Rain must not get in at the ends of the robot's removable side belts. Behind each belt end stands an aluminium angle whose face is 15 mm wide and 159 mm tall, starting at the end panel. The closed belt lies 3.5 mm in front of that face at mid-width, but it runs 3.5 degrees out of parallel, so the gap changes by about 0.9 mm across the face. The belt stops about 0.5 mm short of the end panel, and its top and bottom flanges are cut back 16 mm from there: to 16.4 mm from the panel at the rear of the robot, and 16.6 mm at the front. Those notches need backing too. Clear height between the ledge below and the shelf above is 160 mm. The belt comes off for service and goes back by hand, with a few small screws. Frost, sun and spray. Four per robot, 320 a year.

The gap is uneven, so the seal has to be soft enough to follow it. I use closed-cell EPDM foam, 5 mm thick, laser-cut and glued to the angle. At mid-width it is squeezed to 3.5 mm, which is 30%. Across the angle's face the gap runs from about 3.0 to 4.0 mm, so the squeeze stays between about 20 and 40%: always closed, and still easy to press home by hand.

The strip is 17.5 mm wide, 2.5 more than the angle, to back the notches in the belt's flanges. At 16.5 mm it would only end level with them, 0.1 mm past at the rear and 0.1 mm short at the front, and rain could pass its edge. At 160 mm long it would just fill the height between ledge and shelf, where the angle itself stops short, but nothing would squeeze its ends against either. So it is 162 mm long, and the foam is pressed by about 1 mm against flange ends, ledge and shelf. A plain rectangle fits all four corners.

CAD program (build123d, mm):

```python
"""Jamb seal. Drawn unsqueezed."""

from build123d import *

Z = Vector(0, 0, 1)
BELT_Z = 422
JAMB_W = 15
JAMB_SEAL_T = 5
SHELF_Z = 582


def point(place, *at):
    return (place * Pos(Vector(*at))).position


def heading(place, way):
    return point(place, way) - place.position


def outline(corners):
    """A polygon of (u, v) or (u, v, corner radius)."""
    if sum(a[0] * b[1] - a[1] * b[0] for a, b in zip(corners, corners[1:] + corners[:1])) < 0:
        corners = corners[::-1]
    with BuildSketch() as sketch:
        Polygon(*[c[:2] for c in corners], align=None)
        for u, v, radius in (c for c in corners if len(c) > 2 and c[2]):
            fillet(sketch.vertices().sort_by_distance((u, v, 0))[0], radius)
    return sketch.sketch


def oblong(u0, u1, v0, v1, radius=0):
    return outline([(u0, v0, radius), (u1, v0, radius), (u1, v1, radius), (u0, v1, radius)])


def upward(sketch, z0, z1, mode=Mode.ADD, place=Pos()):
    """Extrudes a sketch in (x, y)."""
    extrude(place * Pos(0, 0, z0) * sketch, z1 - z0, dir=heading(place, Z), mode=mode)


def block(x0, x1, y0, y1, z0, z1, mode=Mode.ADD, radius=0):
    upward(oblong(x0, x1, y0, y1, radius), z0, z1, mode)


JAMB_L = SHELF_Z - BELT_Z

with BuildPart() as part:
    block(0, JAMB_W + 2.5, -JAMB_SEAL_T, 0, -JAMB_L / 2 - 1, JAMB_L / 2 + 1)  # flange ends, ledge and shelf each press it by 1

result = part.part
```
